Visitors shake this robot's hand, so its cover has to feel smooth and solid. This part is the outer half, on the side away from the body. Datum: the wrist's axis; x outward, y rearward, z up, mm.

At the wrist the hand is an oval 114 long, with its outer face at x 38, and it must meet the forearm with a 2 mm gap while it turns ±60°. The seam to the inner half lies at x 27 there and moves inward to about x 2 at the fingertips, z −143. Leave 3.5 on this side of it for rubber piping.

The hand's frame offers two ears with their outer faces at x −6, at y ±41, z −22. Screws of 2.9 × 16 come through them from the inner side, with 8 left to bite.

A push of 20 N rearward acts at z −70. Five a year.

Only the cap of the hand belongs to this half: at the wrist it is 7.5 mm deep. I sinter it in PA12 with a 2.4 mm wall, then fill and paint it. Its screws come from the inner half, so none shows here.

The frame's ears lie far below this shallow cap. Two round posts, about 10 mm thick and more than 30 mm long, reach down to them. Each has a 2.3 mm pilot hole, 13 mm deep, in which the screw cuts its own thread.

The push loads the posts. Each takes 10 N rearward, and because the push acts 48 mm below them, another 20 × 48/82 ≈ 12 N up or down. Together that is about 15 N on a 39 mm lever, or some 7 MPa at the ear, which is low for PA12.

The shell ends 1 mm below the wrist plane, its half of the gap to the forearm. Towards the fingertips it tapers in width and thickness to a rounded end.

The model, in CadQuery:

```python
"""Left hand outer shell."""

import math
import cadquery as cq

SKIN = 2.4
HAND = [(-1, -57, 57, -37, 27, 38), (-30, -56, 55, -38, 24, 35), (-62, -53, 51, -38, 19, 30), (-96, -47, 41, -31, 12, 22), (-123, -37, 26, -20, 6, 15), (-138, -25, 11, -10, 3, 10), (-143, -13, -1, -4, 2, 7)]
LIMB_FULL, LIMB_PIPING = 2.1, 9  # fullness of the outer half
PILOT = 2.3
EAR_SPREAD = 82
EAR_T = 4
HAND_EARS = -22
PALM_WEB = -8


def curve(rows):
    """A natural cubic spline through rows of numbers, as a function of 0 to 1 along it."""
    steps = [math.dist(a, b) for a, b in zip(rows, rows[1:])]
    knots, lean, bend = [0], [0], [[0] * len(rows[0])]
    for step in steps:
        knots.append(knots[-1] + step)
    for a, b, c, g, h in zip(rows, rows[1:], rows[2:], steps, steps[1:]):
        pivot = 2 * (g + h) - g * lean[-1]
        bend.append([(6 * ((w - v) / h - (v - u) / g) - g * m) / pivot for u, v, w, m in zip(a, b, c, bend[-1])])
        lean.append(h / pivot)
    bend.append(bend[0])
    for k in range(len(rows) - 2, 0, -1):
        bend[k] = [m - lean[k] * n for m, n in zip(bend[k], bend[k + 1])]

    def at(t):
        k = min(max(sum(knot <= t * knots[-1] for knot in knots) - 1, 0), len(steps) - 1)
        f, h = (t * knots[-1] - knots[k]) / steps[k], steps[k]
        return tuple(u + f * (v - u) - f * (1 - f) * h * h / 6 * ((2 - f) * m + (1 + f) * n) for u, v, m, n in zip(rows[k], rows[k + 1], bend[k], bend[k + 1]))
    return at


def along(rows, count):
    """So many rows at even steps on the curve through the given ones."""
    return [*map(curve(rows), (k / (count - 1) for k in range(count)))]


def arch(points):
    """A curve through points, closed by a straight line."""
    spline = cq.Edge.makeSpline(points, parameters=list(range(len(points))))
    return cq.Wire.assembleEdges([spline, cq.Edge.makeLine(points[-1], points[0])])


def oval(angle, half, reach, full):
    """A point on a superellipse; full is its power."""
    c, s = math.cos(angle), math.sin(angle)
    r = (abs(c) ** full + abs(s) ** full) ** (-1 / full)
    return half * r * c, reach * r * s


def limb_half(rows, depth=0):
    """The outer half of an arm or hand, which ends at the piping; with depth, the room in it."""
    stations, sections = along(rows, 24), []
    for k, (z, front, rear, inner, seam, outer) in enumerate(stations):
        a, b = stations[max(k - 1, 0)], stations[min(k + 1, len(stations) - 1)]
        thick = [depth * min(math.hypot(1, (b[i] - a[i]) / (b[0] - a[0])), 2.5) for i in (1, 2, 5)]
        front, rear, rim = front + thick[0], rear - thick[1], seam + LIMB_PIPING / 2 - 1
        high = outer - rim - thick[2]
        if depth and (rear - front < 8 or high < 1.5):
            continue
        if depth:
            rim, high = rim - 1, high + 1
        plan = [oval(j * math.pi / 14, (rear - front) / 2, high, LIMB_FULL) for j in range(15)]
        sections.append(arch([cq.Vector(rim + x, (front + rear) / 2 + y, z) for y, x in plan]))
    return cq.Workplane(obj=cq.Solid.makeLoft(sections))


def boss(d, span, place):
    """A cylinder along x over span; place holds its y and z."""
    low, high = span
    return cq.Workplane("YZ", origin=(low, 0, 0)).moveTo(*place).circle(d / 2).extrude(high - low)


def limb_shell(rows, ears):
    """The outer half of a left arm or hand, with bosses that reach the frame's ears."""
    part = limb_half(rows).cut(limb_half(rows, SKIN))
    within = limb_half(rows, SKIN / 2)
    places = [(x + EAR_T / 2, (way * EAR_SPREAD / 2, z)) for x, z in ears for way in (1, -1)]
    for face, place in places:
        root = boss(10, (face, 120), place).intersect(within)
        stem = boss(9.6, (face, root.val().BoundingBox().xmin + 1.5), place)
        part = part.union(root.union(stem))
    for face, place in places:
        part = part.cut(boss(PILOT, (face, face + 13), place))
    return part


result = limb_shell(HAND, [(PALM_WEB, HAND_EARS)])
```
